On each side of an indoor delivery robot, a rocking arm carries a drive wheel and a rear castor. This part joins the two. Datum: x outward from the robot's middle, y back from the drive axle, in mm.

- Wheel block: flat top from x 96 to 152, y -22 to 60, M6 threads at x 106 and 142, y -14 and 52.
- Castor spacer: top face at the same level, 67 x 77, centred on x 80, y 152. M8 screws come up through it at 51.5 x 61.5.
- The arm turns about y 72, 80 below these faces. At 5 degrees, wheel down, the part must meet a 16 mm rubber buffer at x 107, y -44, whose top is 10 below the faces.
- Castor load: up to 400 N, up to 24 off the swivel axis.
- Neighbours: tyre at x 160; a wall at x 120 behind y 116.
- 6,000 a year, half for each side.

Both mating faces lie at one level, so a flat plate does the job: S235, 8 mm, laser cut, tapped and zinc plated. It has no countersinks or bends, so the same piece turns over for the other side.

The load path is narrowest at the neck between block and castor, about 32 mm wide. The castor load acts up to 84 mm from it: 400 N x 84 mm / (32 x 8² / 6) = 98 MPa, against a yield of 235. A 20 mm radius eases the inner corner.

The thickness also gives the M8 screws one diameter of thread, so no nuts are needed on top. The block's screws pass through 6.6 mm holes. In front, the nose ends at y -39.2; at 5 degrees its lower edge has come down 10 mm and forward over the buffer. The castor end keeps to the spacer's 67 x 77 outline, which leaves 6.5 mm to the wall.

The model, in build123d:

```python
"""Rocker plate. Joins the wheel block to the rear castor, and meets the upper buffer; it turns over for the left side."""

from build123d import *

SIDES = (-1, 1)
CUT = Mode.SUBTRACT
CLEAR = {3: 3.4, 4: 4.5, 5: 5.5, 6: 6.6, 8: 9}  # ISO 273 medium


def both(*points):
    """Each point and its mirror image across the middle of the robot."""
    return [(side * p[0], *p[1:]) for p in points for side in SIDES]


def grid(centre, across, along):
    return [(centre[0] + i * across / 2, centre[1] + j * along / 2) for i in SIDES for j in SIDES]


TRACK = 370
AXLE_SHOULDER = 33
CASTORS = [(0, -178), *both((80, 152))]
CASTOR_PLATE = (67, 77)
CASTOR_HOLES = (51.5, 61.5)
BLOCK_L = 56
BLOCK_Y = (-22, 60)
ROCKER_T = 8
BLOCK_X = TRACK / 2 - AXLE_SHOULDER - BLOCK_L / 2  # the axle's shoulder bears on the block, and sets the track
BLOCK_SCREWS = grid((0, sum(BLOCK_Y) / 2), 36, 66)
ROCKER_NOSE = -39.2


def outline(points):
    """A face through corners (u, v) or (u, v, radius)."""
    turn = sum(a[0] * b[1] - b[0] * a[1] for a, b in zip(points, [*points[1:], points[0]]))
    points = points if turn > 0 else points[::-1]
    face = Face(Wire.make_polygon([(p[0], p[1], 0) for p in points]))
    for u, v, radius in (p for p in points if len(p) == 3):
        face = face.fillet_2d(radius, [face.vertices().sort_by_distance((u, v, 0))[0]])
    return face


def holes(points, d):
    """Round holes in the sketch that is being drawn."""
    add([Pos(*p) * Face(Wire.make_circle(d / 2)) for p in points], mode=CUT)


inner, outer, (x, y), (wide, long) = BLOCK_X - BLOCK_L / 2, BLOCK_X + BLOCK_L / 2, CASTORS[2], (size / 2 for size in CASTOR_PLATE)
with BuildPart() as plate:
    with BuildSketch():
        add(outline([(inner, ROCKER_NOSE, 4), (BLOCK_X, ROCKER_NOSE, 8), (outer, BLOCK_Y[0] - 3, 8), (outer, 76, 15), (x + wide, 105, 10), (x + wide, y + long, 6),
                     (x - wide, y + long, 6), (x - wide, y - long, 6), (inner, 82, 20)]))
        holes([(BLOCK_X + u, v) for u, v in BLOCK_SCREWS], CLEAR[6])
        holes(grid((x, y), *CASTOR_HOLES), 8)
    extrude(amount=ROCKER_T)

result = plate.part
```
